The rear housing of a 42 mm motor, 40,000 a year. All depths run back from the lamination stack's rear face; angles count from the first bolt. The two end sheets, together 1 mm thick, are 39.96 mm across. Three M2.5 bolts on an 18.5 mm radius reach 9.4 mm in. A ball bearing, 5 x 16 x 5 mm, sits from 22.8 to 27.8 mm, with a 15.5 mm spring behind it that needs 3.2 mm and gives 17 N. The shaft ends at 31.4 mm and must be stopped if a knock drives it back 1.2 mm. A 35.6 mm sensor board rests at 19.6 mm on two M2 screws, radius 14.9 mm, at 150 and 330 degrees. Eight soldered leads leave to the rear at 41 degrees, under a cover that narrows evenly from 11.1 mm at the stack to 10.5 mm at 29.1 mm, and cannot be threaded through a hole. The cover's tail, 14.4 mm wide, lies inside the wall and ends at 32.1 mm; there its inner face is 16.8 mm from the axis and must be held from within. A rubber grommet on the leads stops on the floor when they are pulled; its foot reaches out to 12.6 mm from the axis. Any tool may have one slide.

The leads decide the shape. A slot 11.3 mm wide at the mouth runs the whole length of the wall and on through the floor, so leads that are already soldered can be laid in. It is widest at the open rim and narrows by 0.55 degrees a side toward the rear, so the die's core forms it and no slide is needed. The rest pulls straight too in a zinc die: cup, bearing boss, three bolt ribs, two board posts and the ledges under the cover's tail.

The wall is 2 mm just behind the register and thickens inward with the draft; the floor is 2.5 mm. This floor also stops the shaft after 1.2 mm.

The register, 40 mm across and 0.9 mm deep, and the bearing seat are bored in one chucking, so the rotor stays central in the stator. The seat is 16.015 mm, which lets the outer ring slide under the spring, and it runs on 3.2 mm behind the bearing to hold the spring. Bolt threads are 11.5 mm deep, so the bolts do not bottom.

CAD program (FreeCAD, mm):

```python
"""Rear bell.

z runs to the rear from the open rim, which lies 0.9 mm ahead of the stack's rear face: each z is 0.9 more than the brief's depth.
The slot is on +x: each angle is 41 degrees less than the brief's.
"""

import FreeCAD as App
import Part
from FreeCAD import Vector
from math import cos, degrees, hypot, radians, sin, tan

LEAD_IN = 0.3
RING_PLAY = 0.015
MOTOR_D = 42
STOCK, CORE_DRAFT, SKIN_DRAFT, CAST_FILLET = 0.3, 2, 0.55, 0.5  # of the die castings
REGISTER_D = 40
BOLTS = 3
BOLT_R = 18.5
BOLT_D = 2.5
BOLT_PITCH = 0.45
REAR_BELL_L, REAR_EDGE_R = 36, 1
SLOT_ANGLE, SLOT_W = 41, 11.3
BELL_BORE, REGISTER_L, BOLT_BOSS_R = 38, 0.9, 2.3
BEARING_BOSS_D = 20.4
BEARING_RELIEF_D = 11
REAR_WALL, REAR_DRAFT, SLOT_FLOOR = 2.5, 1.2, 13.5
BOLT_THREAD_L, BOLT_DRILL_L = 11.5, 13.5
REAR_BEARING_Z, PRELOAD_GAP = 23.7, 3.2
POST_R, POST_START, POST_W, POST_Z, POST_THREAD_L, POST_DRILL_L = 14.9, 150, 4.6, 20.5, 5.5, 7
LEDGE_R, LEDGE_T, LEDGE_H, LEDGE_SPAN = 16.6, 1.8, 3, 56
REAR_FLOOR_Z = REAR_BELL_L - REAR_WALL
ROTOR_BEARING_D = 16
ROTOR_BEARING_W = 5
ROTOR_SEAT_D = ROTOR_BEARING_D + RING_PLAY
BOARD_SCREW_D = 2
BOARD_SCREW_PITCH = 0.4

ORIGIN, AXIS = Vector(0, 0, 0), Vector(0, 0, 1)


def slope(angle):
    return tan(radians(angle))


def polar(r, angle, z=0):
    return Vector(r * cos(radians(angle)), r * sin(radians(angle)), z)


def polar_copies(shape, count, start):
    """Copies of a shape, evenly spaced round the axis."""
    return [shape.rotated(ORIGIN, AXIS, start + i * 360 / count) for i in range(count)]


def line(a, b):
    return Part.LineSegment(a, b).toShape()


def arc(a, b, c):
    return Part.Arc(a, b, c).toShape()


def half_section(*points):
    """The section of a round piece, from (radius, z) corners."""
    corners = [Vector(r, 0, z) for r, z in points]
    return Part.Face(Part.makePolygon(corners + corners[:1]))


def seat_section(d, mouth, floor):
    """A flat-bottomed bore with a lead-in at its mouth."""
    way = 1 if floor > mouth else -1
    return half_section((0, mouth), (d / 2 + LEAD_IN, mouth), (d / 2, mouth + way * LEAD_IN), (d / 2, floor), (0, floor))


def level_edges(shape, z):
    """The edges that lie at height z."""
    return [e for e in shape.Edges if all(abs(v.Z - z) < 1e-3 for v in e.Vertexes)]


def sector(inner_r, outer_r, middle, span, z=0):
    """A part of a ring, at height z."""
    first, last = middle - span / 2, middle + span / 2
    return Part.Wire([
        arc(polar(inner_r, first, z), polar(inner_r, middle, z), polar(inner_r, last, z)),
        line(polar(inner_r, last, z), polar(outer_r, last, z)),
        arc(polar(outer_r, last, z), polar(outer_r, middle, z), polar(outer_r, first, z)),
        line(polar(outer_r, first, z), polar(inner_r, first, z)),
    ])


def drafted_sector(inner_r, outer_r, middle, span, foot, tip, draft):
    """The two sections of a curved lug that narrows from its foot to its tip."""
    lean = abs(tip - foot) * slope(draft)
    return [sector(inner_r, outer_r, middle, span, foot), sector(inner_r + lean, outer_r - lean, middle, span - 2 * degrees(lean / inner_r), tip)]


REAR_BOLT_START, REAR_POST_START = -SLOT_ANGLE, POST_START - SLOT_ANGLE
REAR_BOSS_Z = REAR_BEARING_Z - 2 * LEAD_IN
REAR_SEAT_Z = REAR_BEARING_Z + ROTOR_BEARING_W + PRELOAD_GAP


def rear_bell_skin():
    skin = Part.makeCone(MOTOR_D / 2, MOTOR_D / 2 - REAR_BELL_L * slope(SKIN_DRAFT), REAR_BELL_L)
    return skin.makeFillet(REAR_EDGE_R, level_edges(skin, REAR_BELL_L))


def slot_section(z):
    """The slot's outline at height z, open past the skin."""
    lean = z * slope(SKIN_DRAFT)
    x = SLOT_FLOOR - (REAR_BELL_L - z) * slope(SKIN_DRAFT)
    y, r = SLOT_W / 2 - lean, REAR_EDGE_R - lean
    nook = r * (1 - cos(radians(45)))
    return Part.Wire([
        line(Vector(MOTOR_D, y, z), Vector(x + r, y, z)),
        arc(Vector(x + r, y, z), Vector(x + nook, y - nook, z), Vector(x, y - r, z)),
        line(Vector(x, y - r, z), Vector(x, r - y, z)),
        arc(Vector(x, r - y, z), Vector(x + nook, nook - y, z), Vector(x + r, -y, z)),
        line(Vector(x + r, -y, z), Vector(MOTOR_D, -y, z)),
        line(Vector(MOTOR_D, -y, z), Vector(MOTOR_D, y, z)),
    ])


def lead_slot():
    """The room that the slot takes out of the rear bell's wall and floor."""
    return Part.makeLoft([slot_section(0), slot_section(REAR_BELL_L)], True, True)


def post_section(z):
    """A post's outline at height z, with its round end inwards and its tail in the wall."""
    y = POST_W / 2 + (z - POST_Z) * slope(CORE_DRAFT)
    tail = POST_R + 2 * POST_W
    return Part.Wire([
        line(Vector(tail, y, z), Vector(POST_R, y, z)),
        arc(Vector(POST_R, y, z), Vector(POST_R - y, 0, z), Vector(POST_R, -y, z)),
        line(Vector(POST_R, -y, z), Vector(tail, -y, z)),
        line(Vector(tail, -y, z), Vector(tail, y, z)),
    ])


def is_post_root(edge):
    """Whether an edge runs up the corner between a post and the wall."""
    c, a = edge.CenterOfMass, radians(REAR_POST_START)
    return (edge.BoundBox.ZLength > POST_W and hypot(c.x, c.y) > LEDGE_R
            and abs(c.x * sin(a) - c.y * cos(a)) < POST_W)


def rear_bell_casting():
    taper, seat, floor = slope(REAR_DRAFT), ROTOR_BEARING_D / 2 - STOCK, REAR_FLOOR_Z
    grow, rib_z = (floor - REAR_BOSS_Z) * slope(CORE_DRAFT + 0.5), REGISTER_L - STOCK
    casting = half_section((BELL_BORE / 2, 0), (MOTOR_D, 0), (MOTOR_D, REAR_BELL_L), (0, REAR_BELL_L), (0, floor),
                           (BEARING_RELIEF_D / 2 - STOCK, floor), (BEARING_RELIEF_D / 2, REAR_SEAT_Z - STOCK), (seat - grow, REAR_SEAT_Z - STOCK),
                           (seat, REAR_BOSS_Z), (BEARING_BOSS_D / 2, REAR_BOSS_Z), (BEARING_BOSS_D / 2 + grow, floor),
                           (BELL_BORE / 2 - floor * taper, floor)).revolve(ORIGIN, AXIS, 360)
    boss = Part.makeCone(BOLT_BOSS_R, BOLT_BOSS_R + (floor - rib_z) * taper, floor - rib_z, Vector(BOLT_R, 0, rib_z))
    casting = casting.multiFuse(polar_copies(boss, BOLTS, REAR_BOLT_START)).removeSplitter()
    # Posts for the board
    post = Part.makeLoft([post_section(floor), post_section(POST_Z)], True, True)
    casting = casting.multiFuse(polar_copies(post, 2, REAR_POST_START)).removeSplitter()
    post_roots = [e for e in casting.Edges if is_post_root(e)]
    casting = casting.makeFillet(CAST_FILLET, level_edges(casting, floor) + post_roots)
    # Ledges under the tail of the cover over the leads
    ledge = Part.makeLoft(drafted_sector(LEDGE_R - LEDGE_T, LEDGE_R, 0, LEDGE_SPAN, floor, floor - LEDGE_H, CORE_DRAFT), True, True)
    casting = casting.fuse(ledge).removeSplitter()
    return casting.common(rear_bell_skin()).cut(lead_slot())


bell = rear_bell_casting()
bell = bell.cut(seat_section(REGISTER_D, 0, REGISTER_L).revolve(ORIGIN, AXIS, 360))
bell = bell.cut(seat_section(ROTOR_SEAT_D, REAR_BOSS_Z, REAR_SEAT_Z).revolve(ORIGIN, AXIS, 360))
for r, length in (((BOLT_D - BOLT_PITCH) / 2, BOLT_DRILL_L), (BOLT_D / 2, BOLT_THREAD_L)):
    hole = Part.makeCylinder(r, length, Vector(BOLT_R, 0, REGISTER_L))
    bell = bell.cut(polar_copies(hole, BOLTS, REAR_BOLT_START))
for r, length in (((BOARD_SCREW_D - BOARD_SCREW_PITCH) / 2, POST_DRILL_L), (BOARD_SCREW_D / 2, POST_THREAD_L)):
    hole = Part.makeCylinder(r, length, Vector(POST_R, 0, POST_Z))
    bell = bell.cut(polar_copies(hole, 2, REAR_POST_START))

result = bell.removeSplitter()
Part.show(result)
```
